The wet chamber of a small engine slides in from the right over the engine's base. This part ties the chamber together at the bottom. Datum: x right from the shaft's axis, y rearward from midway between the uprights, z up from the table.

- Underside at z = 2.3, over a base whose top is at 2. Walls stand on it at z = 4.3.
- It passes between uprights with inner faces at y = ±40, which reach to x = 12.5.
- Four walls, 0.8 mm thick, at y = ±7.75 and ±23.25, with tabs from x = 11.25 to 17.
- Two runners, 2 mm thick, at y = ±31, with tabs at x = −17 to −7 and 25 to 33.
- End walls with inner faces at y = ±40 and feet from x = 13.5 to 26.
- The chamber weighs under 100 g wet; each runner may be pulled with 10 N.

Everything in the chamber takes its place from this plate, so its slots should come from one cut: laser-cut clear acrylic, 2 mm, which fills the given height and doesn't mind water.

The outline has three widths. The leading part is 78.8 mm, 0.6 mm a side inside the uprights, with 1 mm chamfers on its front corners to find the way in. From x = 13.5 it is 80 mm, so that the end walls' feet lie against its edges. From x = 26.25 it is 84 mm, and that shoulder places the feet along x with 0.25 mm to spare.

Four slots 1.05 mm wide take the walls' tabs and run out to the right edge. The runners' tabs get slots 2.25 mm wide and 0.25 mm longer than they are, so they drop in and are cemented; the pull then goes from plate to tab in shear. There is also a window of 12 × 54 mm under the shaft.

CAD program (CadQuery, mm):

```python
"""Floor. A comb for the tabs of the walls; it passes over the base, between the uprights.

Drawn with its underside at z = 0, which is 2.3 above the table.
"""

import cadquery as cq

PLATE_T = 2
DISC_T = 1.5
WALL_T = 0.8
TAB_PLAY = 0.25
DEPTH = 84
UPRIGHT_W = 25
SPACER_T = 2  # spacers part the discs on the engine's shaft; each wall stands midway between two discs
SPACERS_A_GAP = 7
DISCS = 5
DISC_PITCH = DISC_T + SPACERS_A_GAP * SPACER_T
FLOOR_LEFT, FLOOR_RIGHT = -21, 37
FLOOR_WINDOW_LEFT, FLOOR_WINDOW_RIGHT, FLOOR_WINDOW_W = -5, 7, 54
SLIDE_PLAY = 0.6  # outlasts two cut edges and a sheet's thickness
SHELL_W = DEPTH - 2 * PLATE_T
GUIDED_W = SHELL_W - 2 * SLIDE_PLAY
END_WALL_FOOT = 26
END_WALL_EDGE = UPRIGHT_W / 2 + 1
WALL_TAB_LEFT = 11
RUNNER_Y = 31
RUNNER_LEFT = -17
RUNNER_TABS = [(RUNNER_LEFT, -7), (25, 33)]
DISC_Y = [(k - (DISCS - 1) / 2) * DISC_PITCH for k in range(DISCS)]
WALL_Y = [y + DISC_PITCH / 2 for y in DISC_Y[:-1]]


def box_between(x0, x1, y0, y1):
    """A box as thick as the plate, from its four sides."""
    return (
        cq.Workplane("XY")
        .moveTo((x0 + x1) / 2, (y0 + y1) / 2)
        .rect(x1 - x0, y1 - y0)
        .extrude(PLATE_T)
    )


floor = box_between(FLOOR_LEFT, FLOOR_RIGHT, -GUIDED_W / 2, GUIDED_W / 2)
for left, width in ((END_WALL_EDGE, SHELL_W), (END_WALL_FOOT + TAB_PLAY, DEPTH)):
    floor = floor.union(box_between(left, FLOOR_RIGHT, -width / 2, width / 2))
floor = floor.edges("|Z").edges("<X").chamfer(PLATE_T / 2)

floor = (
    floor.pushPoints([((WALL_TAB_LEFT + FLOOR_RIGHT) / 2, y) for y in WALL_Y])
    .rect(FLOOR_RIGHT - WALL_TAB_LEFT, WALL_T + TAB_PLAY)
    .cutBlind(PLATE_T)
)
floor = floor.cut(
    box_between(FLOOR_WINDOW_LEFT, FLOOR_WINDOW_RIGHT, -FLOOR_WINDOW_W / 2, FLOOR_WINDOW_W / 2)
)
for left, right in RUNNER_TABS:
    floor = (
        floor.pushPoints([((left + right) / 2, side * RUNNER_Y) for side in (-1, 1)])
        .rect(right - left + TAB_PLAY, PLATE_T + TAB_PLAY)
        .cutBlind(PLATE_T)
    )

result = floor
```
